Two shafts meet end to end inside a robot's arm, and this piece joins them. One belongs to a servo motor; the other leads on to the wrist. The motor must pull straight off for service.

With the motor's flange face as zero:
- The motor's spigot ends at 4 mm, and stands still. Its shaft has a 23 mm collar that ends flush with the spigot, is splined from 8 to 27 mm and ends at 28 mm.
- The driven shaft is splined from 29 to 43 mm, has a 14 mm neck to 52 mm, then a 20 mm shoulder.
- Both splines have 17 teeth of module 1, 19 mm over the tips, with a pressure angle of 20°. The teeth are cut 0.08 mm thin, for play.
- The surrounding bore is 36 mm.
- Peak torque is 30 N·m, reversing, at 3760 rpm.
- The shafts may lie slightly askew. There is no oil here, only grease packed at assembly.
- 400 a year.

A sleeve with one spline broached right through it and a small step at each end does the job. Both shafts have the same teeth, so a single pull of the broach serves both ends, and the sleeve fits either way round.

Its length of 47 mm fills the space between the motor's spigot and the driven shaft's shoulder, with 0.5 mm free at each end. It cannot wander off either spline, so it needs no screw or circlip. It covers all 19 mm of the motor's spline and all 14 mm of the other.

But the spigot stands still, and a plain sleeve could drift 0.5 mm and rub on it at 3760 rpm. So each end is turned down to 22 mm over a length of 1 mm. The sleeve then lands on the motor shaft's 23 mm collar, which turns with it, while its 30 mm body stays at least 1 mm off the spigot. With both ends alike, it still fits either way round. The stepped ends have only 1.3 mm of wall over the spline's roots, but they lie beyond both shafts' teeth and carry no torque.

The 30 mm outside leaves 3 mm to the bore and about 5 mm of wall over the spline's roots. On the shorter spline, the peak torque presses each tooth with 30 / (0.0085 × 17) = 208 N, or about 7 MPa on its flank. Strength is ample, and the concern is fretting as the splines rock. So the sleeve is 16MnCr5, turned, broached and case-hardened.

The model, in CadQuery:

```python
"""A6 coupling. z runs along the shafts, from the motor toward the wrist; the motor's flange face lies at z = -575."""

import math
import cadquery as cq

LEAD = 0.5  # lead-in chamfer


def polar(radius, angle):
    return radius * math.cos(math.radians(angle)), radius * math.sin(math.radians(angle))


MOTOR_SPIGOT = 4
SUPPORT_BEARING = (30, 42, 7)  # 61806
SPLINE_TEETH = 17
SPLINE_MODULE = 1
SPLINE_BORE = 15


def flank(count, module):
    """(radius, half angle of the tooth) up one involute flank, from the root."""
    pitch, pressure = module * count / 2, math.radians(20)
    base, root, tip = pitch * math.cos(pressure), pitch - 1.25 * module, pitch + module
    involute = lambda r: math.sqrt(max(r * r / base**2 - 1, 0)) - math.acos(min(base / r, 1))
    half = math.pi * module / 2 / (2 * pitch) + involute(pitch)
    return [(r, math.degrees(half - involute(r))) for r in [root] + [base + (tip - base) * k / 4 for k in range(5)]]


def spline_corners():
    """The outline of the broach for a splined hub."""
    side = flank(SPLINE_TEETH, SPLINE_MODULE)
    side.append((side[-1][0] + 0.2, side[-1][1]))
    return [polar(r, 360 * k / SPLINE_TEETH + a) for k in range(SPLINE_TEETH) for r, a in [(r, -a) for r, a in side] + side[::-1]]


PLATE_FRONT = -514
A6_MOTOR_FACE = -575
TUBE_START = PLATE_FRONT - SUPPORT_BEARING[2]
A6_SHAFT_NECK = (-532, TUBE_START - 2)
COUPLING_D = 30
COUPLING_TIP_D, COUPLING_TIP = 22, 1  # each end's diameter and length: it lands on the motor shaft's collar, and misses the spigot, which stands still
COUPLING_START, COUPLING_END = A6_MOTOR_FACE + MOTOR_SPIGOT + 0.5, A6_SHAFT_NECK[1] - 0.5

# (radius, z) along the outside, then back along the bore
body_r, tip_r, bore_r = COUPLING_D / 2, COUPLING_TIP_D / 2, SPLINE_BORE / 2
low_step, high_step = COUPLING_START + COUPLING_TIP, COUPLING_END - COUPLING_TIP
profile = [
    (tip_r - LEAD, COUPLING_START),
    (tip_r, COUPLING_START + LEAD),
    (tip_r, low_step),
    (body_r - LEAD, low_step),
    (body_r, low_step + LEAD),
    (body_r, high_step - LEAD),
    (body_r - LEAD, high_step),
    (tip_r, high_step),
    (tip_r, COUPLING_END - LEAD),
    (tip_r - LEAD, COUPLING_END),
    (bore_r + LEAD, COUPLING_END),
    (bore_r, COUPLING_END - LEAD),
    (bore_r, COUPLING_START + LEAD),
    (bore_r + LEAD, COUPLING_START),
]

body = cq.Workplane("XZ").polyline(profile).close().revolve(360, (0, 0), (0, 1))
broach = (
    cq.Workplane("XY", origin=(0, 0, COUPLING_START))
    .polyline(spline_corners())
    .close()
    .extrude(COUPLING_END - COUPLING_START)
)

result = body.cut(broach)
```
